A 5M toothed belt, 10 wide and 250 long, drives a small ball screw 1:1 from a motor pulley of 20 teeth that has a flange on each side. This pulley sits on the screw's end: 8 mm in diameter and 21 long from its shoulder, with a 2 mm key from 1 to 17 beyond the shoulder, its top 4.8 from the axis. The belt's middle runs 13.5 from the shoulder, and a cover's lid lies 23.5 from it. Torque is 0.64 N m, 1.9 at peak, at up to 3,000 rpm, with 60 N in each belt span. The belt must come off, once slackened, with both pulleys left on their shafts. Fifty are needed yearly.

Twenty teeth at a pitch of 5 give a pitch diameter of 31.8 and a tip diameter of 30.7. The teeth have round grooves and tips rounded to 0.5, which clear the roots of the belt's teeth.

The toothed face is 11 wide for the 10 mm belt. Only the side towards the shoulder has a flange, 36 across and 1 thick; the outer side is open, so the slack belt slides off. The motor's pulley keeps it from wandering.

The pulley is turned from aluminium 6061-T6, flange and hub in one piece, and then toothed. At peak torque the key presses on the keyway with 1,900 / 4 = 475 N over about 0.8 × 10.8 mm, beside the set screw's hole, or 55 MPa, which the aluminium bears.

A hub 26 across and 7 long takes an M4 set screw, which bears on the key and not on the screw's machined seat. With a length of 19, the pulley stays 4.5 clear of the lid.

The model, in CadQuery:

```python
"""Screw pulley."""

import cadquery as cq

LEAD_IN = 0.5
SCREW_KEY = (2, 4.8)  # width, height from the axis; DIN 6885 A, in the Y screw
KEY_PLAY = 0.3  # over a key
PULLEY_TEETH = 20


class PULLEY:
    d, groove, depth, tip = 30.7, 3.2, 2.2, 0.5
    hub_d, hub, flange_d, flange, face = 26, 7, 36, 1, 11


TEETH_FROM = PULLEY.hub + PULLEY.flange
TEETH_TO = TEETH_FROM + PULLEY.face
GROOVE_CIRCLE = PULLEY.d - 2 * PULLEY.depth + PULLEY.groove


def pulley_teeth():
    """For an HTD 5M belt (ISO 13050): round grooves, and rounded tips that clear the roots of the belt's teeth."""
    return (
        cq.Workplane("XY", origin=(0, 0, TEETH_FROM))
        .circle(PULLEY.d / 2)
        .extrude(PULLEY.face)
        .polarArray(GROOVE_CIRCLE / 2, 0, 360, PULLEY_TEETH)
        .circle(PULLEY.groove / 2)
        .cutBlind(PULLEY.face)
        .edges("|Z")
        .fillet(PULLEY.tip)
    )


shaft = 8
set_screw = 4
width, height = SCREW_KEY
length = TEETH_TO

# The screw's pulley is open, so that the belt slides off it.
part = (
    cq.Workplane("XY")
    .circle(PULLEY.hub_d / 2)
    .extrude(PULLEY.hub)
    .faces(">Z")
    .workplane()
    .circle(PULLEY.flange_d / 2)
    .extrude(PULLEY.flange)
    .union(pulley_teeth())
)

# Bore with a lead-in at the hub
part = part.cut(cq.Workplane("XY").circle(shaft / 2).extrude(length))
part = part.faces("<Z").edges(cq.selectors.RadiusNthSelector(0)).chamfer(LEAD_IN)

# Set screw and keyway
part = part.cut(
    cq.Workplane("YZ", origin=(0, 0, PULLEY.hub / 2))
    .circle(set_screw / 2)
    .extrude(PULLEY.hub_d / 2)
)
part = part.cut(
    cq.Workplane("XY").box(height + KEY_PLAY, width, length, centered=(False, True, False))
)

result = part
```
